Two covers close the case of an electricity meter to IP54, and the upper one must come off without opening the seal of the lower. The seal lies in a groove 1.6 mm wide and 3 mm deep, its centre 1.75 mm inside the rim's outer face; measured from the lower edge, the rim is 136 mm wide, straight-sided up to 148 mm and arched to 154 mm, and a branch of the groove crosses it at 113.25 mm. Each cover presses into the groove with a tongue 1.1 mm wide and 1.2 mm high, but on both sides the tongues leave a gap from 113.8 to 115.15 mm, over which the lower cover's flat rim passes up to 115 mm; 200,000 sets a year are to be made.

One silicone moulding makes the whole outline and the branch across it, so there is no joint to leak where three runs meet. With the upper cover off, the lower loop stays squeezed.

The tongues leave 3 - 1.2 = 1.8 mm of groove. A height of 2.35 mm is therefore squeezed by 0.55 / 2.35 = 23%. Rubber gives way sideways but does not shrink, so the section is only 1 mm wide: pressed to 1.8 mm it swells to about 1.3 mm, inside the 1.6 mm groove. A section that filled the groove's width would have nowhere to go, and would hold the covers off the rim.

At the two gaps between the tongues nothing would press the seal. There it has small plugs, 1 x 1 mm and 3.5 mm high. They stand 0.5 mm above the rim, so the lower cover's flat face squeezes them instead.

The model, in build123d:

```python
"""Gasket. The rim's lower edge is at Y = 59, the groove's floor at Z = 0."""

from contextlib import contextmanager
from build123d import *

HALF, LOW, SPLIT, SHOULDER, TOP = 68, 59, 174, 207, 213
SEAL_LINE = 1.75
GROOVE_DEEP = 3
GASKET_W, GASKET_H = 1, 2.35  # squeezed by 23%


@contextmanager
def pad(start, end, draft=0, plane=Plane.XY, mode=Mode.ADD):
    """Extrudes the sketch drawn inside it from start to end; draft narrows it on the way."""
    with BuildSketch(plane.offset(start)) as sketch:
        yield
    faces = [face if end > start else -face for face in sketch.sketch.faces()]
    extrude(faces, abs(end - start), taper=draft, mode=mode)


def plates(size, *places, r=0, grow=0, mode=Mode.ADD):
    w, h = (s + 2 * grow for s in size)
    with Locations(*places or [(0, 0)]):
        RectangleRounded(w, h, r, mode=mode) if r else Rectangle(w, h, mode=mode)


def mirrored(*half):
    return [*half, *[(-x, *rest) for x, *rest in reversed(half)]]


def case_outline(inset=0, low=LOW, r=0, mode=Mode.ADD):
    x = HALF - inset
    with BuildSketch() as sketch:
        with BuildLine():
            Polyline((-x, SHOULDER - inset), (-x, low + inset), (x, low + inset), (x, SHOULDER - inset))
            ThreePointArc((x, SHOULDER - inset), (0, TOP - inset), (-x, SHOULDER - inset))
        make_face()
        fillet(sketch.vertices(), r) if r else fillet(sketch.vertices().group_by(Axis.Y)[-1], max(3 - inset, 0.5))
    add(sketch.sketch, mode=mode)


def seal_band(width):
    """Runs round the rim, with the branch across it."""
    case_outline(SEAL_LINE - width / 2)
    case_outline(SEAL_LINE + width / 2, mode=Mode.SUBTRACT)
    plates((2 * (HALF - SEAL_LINE), width), (0, SPLIT - SEAL_LINE))


with BuildPart() as gasket:
    with pad(0, GASKET_H):
        seal_band(GASKET_W)
    with pad(0, GROOVE_DEEP + 0.5):  # plugs between the tongues of the two covers
        plates((GASKET_W, GASKET_W), *mirrored((HALF - SEAL_LINE, SPLIT - 0.5)))

result = gasket.part
```
